An epoxy-cast pump motor loses 53 W and has no fan. Pumped seawater, up to 45 C and 1.7 bar, must carry about 42 W of this from its stator. Design the water's path; 20,000 a year. Datum: rotor axis and the epoxy's front face, X right seen from the front, Y up, Z forward.

- **Ports:** two, at X = -50, Y = 28 and -28. Each seals on a 5 mm round with an O-ring between Z = 52.5 and 54.5, and is open to Z = 59.
- **Stator:** Z = -58 to -20, top and bottom at Y = 34.5 and -34.5, right side at X = 24, its right corners cut back 14 mm at 45 degrees and the edges this leaves rounded to 10 mm. A hollow up to 1.65 mm deep runs along the right side between Y = -8 and 8.
- **Keep clear of:** the bobbin (X = -64 to -24, Y = -16 to 16, forward to Z = -10.5), and a 40 mm radius ahead of Z = -7.5.
- **Epoxy:** X = -68 to 43, Y = -41.5 to 43.
- **Earth:** leave a free stretch where a lead can be soldered on.

One unbroken tube, bent from 5 mm phosphor bronze, has no joint inside the epoxy that could leak. The bronze stands up to seawater, conducts heat, takes solder for the earth lead and is springy enough to grip the stator.

From the upper port the tube runs down in front of the coil, then along the stator's bottom, right side and top, and returns to the lower port. Once fitted, its centre line lies 2.46 mm off the iron on the stator's flats, 0.04 mm less than its radius. Bent to just that shape, it would hardly grip: the loop would be only 0.08 mm tighter than the stator is high, and bending can stray by some 0.5 mm. The tube is therefore bent, and drawn, with its free loop 1 mm narrower across the open side, at X = -44. Where the tube leaves the iron, at X = -20 on top and X = -42 below, its arms lean in by 0.28 and 0.48 mm. With the 0.08 mm, the loop is 0.84 mm tighter than the stator is high, and still 0.34 mm if bending strays, so that it springs on and stays in contact while it is bedded in.

Each arm of the free loop leans in by 0.5 degrees, which puts the tube's ends at X = -49.4, Y = 28.55 and -28.55. Sprung onto the stator, they come to the ports at X = -50, Y = 28 and -28, and the casting mould holds them there until the epoxy has set.

The wall is 0.6 mm, which leaves a 3.8 mm bore. Pressure asks little of it: 0.17 x 1.9/0.6 = 0.54 MPa.

Every bend has a 10 mm centre-line radius with a straight before the next, so one bending tool makes them all. The return leg at Z = -5 stands clear of the stator, and the earth lead is soldered there. Both ends run parallel to Z = 57, 2.5 mm past their O-rings.

CAD program (CadQuery, mm):

```python
"""Cooling tube, drawn free, before it springs onto the stator."""

import cadquery as cq

TAP_Y = 28
STACK_AT = -39
STACK_H = 69
POLE_W = 48
POLE_CHAMFER = 14
YOKE_X = -44
TUBE_D, TUBE_X, TUBE_BEND, TUBE_KNEE_AT, TUBE_KINK, TUBE_DIVE_X = 5, -50, 10, 12, (-53, 3, 4.5), -59
TUBE_WALL, TUBE_END_AT, TUBE_DIVE_AT, TUBE_RETURN_AT = 0.6, 57, -14, -5
LOOP_GRIP = 0.04
LOOP_SPRING = 1  # the free loop is so much narrower across its open side, at YOKE_X
LOOP_OFFSET = TUBE_D / 2 - LOOP_GRIP
LOOP_X, LOOP_Y, LOOP_CHAMFER = POLE_W / 2 + LOOP_OFFSET, STACK_H / 2 + LOOP_OFFSET, POLE_CHAMFER + LOOP_OFFSET * (2 - 2 ** 0.5)
# The tube as it sits on the stator
TUBE_CORNERS = [
    (TUBE_X, TAP_Y, TUBE_END_AT), (TUBE_X, TAP_Y, TUBE_KNEE_AT), TUBE_KINK, (TUBE_DIVE_X, -LOOP_Y, TUBE_DIVE_AT),
    (LOOP_X - LOOP_CHAMFER, -LOOP_Y, STACK_AT), (LOOP_X, LOOP_CHAMFER - LOOP_Y, STACK_AT),
    (LOOP_X, LOOP_Y - LOOP_CHAMFER, STACK_AT), (LOOP_X - LOOP_CHAMFER, LOOP_Y, STACK_AT),
    (YOKE_X, LOOP_Y, TUBE_RETURN_AT), (TUBE_X, -TAP_Y, TUBE_RETURN_AT), (TUBE_X, -TAP_Y, TUBE_END_AT),
]

def lean_in(arm, pivot, slope):
    """Turn an arm of the loop about its corner, by a small angle."""
    return [(x - slope * (y - pivot[1]), y + slope * (x - pivot[0]), z) for x, y, z in arm]


LOOP_SLOPE = LOOP_SPRING / 2 / (LOOP_X - LOOP_CHAMFER - YOKE_X)
FREE_CORNERS = [
    *lean_in(TUBE_CORNERS[:4], TUBE_CORNERS[4], -LOOP_SLOPE),
    *TUBE_CORNERS[4:8],
    *lean_in(TUBE_CORNERS[8:], TUBE_CORNERS[7], LOOP_SLOPE),
]

run = cq.Wire.makePolygon(FREE_CORNERS).fillet(TUBE_BEND)

result = (
    cq.Workplane("XY", origin=FREE_CORNERS[0])
    .circle(TUBE_D / 2)
    .circle(TUBE_D / 2 - TUBE_WALL)
    .sweep(run, transition="transformed")
)
```
